A four-pole, 220 V capacitor motor needs one insulating part between its main winding and the auxiliary winding that lies inside it, in the slots as well as between the end turns. The stator stack is 65 mm long and has 24 slots between parallel 3.4 mm teeth; each slot has a 0.2 mm film liner that stands 3 mm out of the stack at both ends and leaves 5.4 mm of width at 35 mm from the axis, where the two windings meet, and the end turns reach 50 mm to either side of the stack's middle. The wire is about 0.5 mm thick, the auxiliary winding takes 0.95 A through 8 µF at 50 Hz, the insulation is class B (130 °C) and is varnished with the coils, and 20,000 motors are built a year.

The capacitor can set the windings 0.95 A / (2π x 50 Hz x 8 µF) = 378 V apart. Over 0.35 mm of polyester film that is 1.1 kV/mm, a small part of what the film stands, and polyester suits class B.

One ladder does the whole job: 24 rungs lie in the slots, and two rails lie between the end turns. Loose strips could shift before the varnish sets. The ladder is cut flat with a steel-rule die and curled to a tube of 69.8 mm inside diameter.

Without a lap, the ends of a flat-cut ladder would only butt, and where they part by 0.5 mm a wire can pass through the rail to the other winding. So both rails are 10 mm longer at one end, and lap over the other end between the end turns; the ladder's ends lie in the middle of a window, so that no rung is doubled in its slot. The lap is on the inner side, where the auxiliary winding, drawn in last, presses it shut. It takes 0.4 mm from that winding's end turns: the winding's designer is asked for a hollow of that depth, 11 mm long and 14.5 mm wide, at both ends of the motor.

- The windows are 4 mm wide. A tooth with a liner on each side takes 3.4 + 0.4 = 3.8 mm, so the ladder fits round it.
- That leaves rungs of about 5.1 mm in a 5.4 mm slot. A 0.5 mm wire cannot slip through the 0.1 mm left at each edge.
- The windows are 71 mm long, so the rails start where the liners end.

CAD program (build123d, mm):

```python
"""Phase paper. A ladder of film between the two windings: its rungs lie in the slots and its rails between the end turns."""

from build123d import *

STACK_L = 65
SLOTS = 24
PHASE_R = 34.9
COIL_END_X = 50
CUFF = 3
PAPER_T = 0.35
PAPER_WINDOW = 4
LAP_ARC = 16.5  # degrees: 10 mm of rail
LAP_PLAY = 0.05
MAIN_R, LINER_L = PHASE_R + PAPER_T, STACK_L + 2 * CUFF

with BuildPart() as paper:
    Cylinder(MAIN_R, 2 * COIL_END_X)
    Cylinder(PHASE_R, 2 * COIL_END_X, mode=Mode.SUBTRACT)
    with PolarLocations(PHASE_R, SLOTS, 180 / SLOTS):
        Box(2, PAPER_WINDOW, LINER_L, mode=Mode.SUBTRACT)
    for start, arc, inner, outer, mode in (  # angles count from the middle of a window
        (0, 0.5, PHASE_R - 1, MAIN_R + 1, Mode.SUBTRACT),  # the rails' ends part here
        (-1, LAP_ARC + 1, PHASE_R - LAP_PLAY - PAPER_T, PHASE_R, Mode.ADD),  # one end steps inward and runs on behind the other
        (0, LAP_ARC + 1, PHASE_R - LAP_PLAY, PHASE_R, Mode.SUBTRACT),  # the lap is loose until it is varnished
    ):
        with BuildSketch(Plane(Rot(0, 0, 180 / SLOTS + start) * Plane.XZ.location)):
            rail = (COIL_END_X + LINER_L / 2) / 2
            with Locations(((inner + outer) / 2, rail), ((inner + outer) / 2, -rail)):
                Rectangle(outer - inner, COIL_END_X - LINER_L / 2)
        revolve(axis=Axis.Z, revolution_arc=arc, mode=mode)

result = paper.part
```
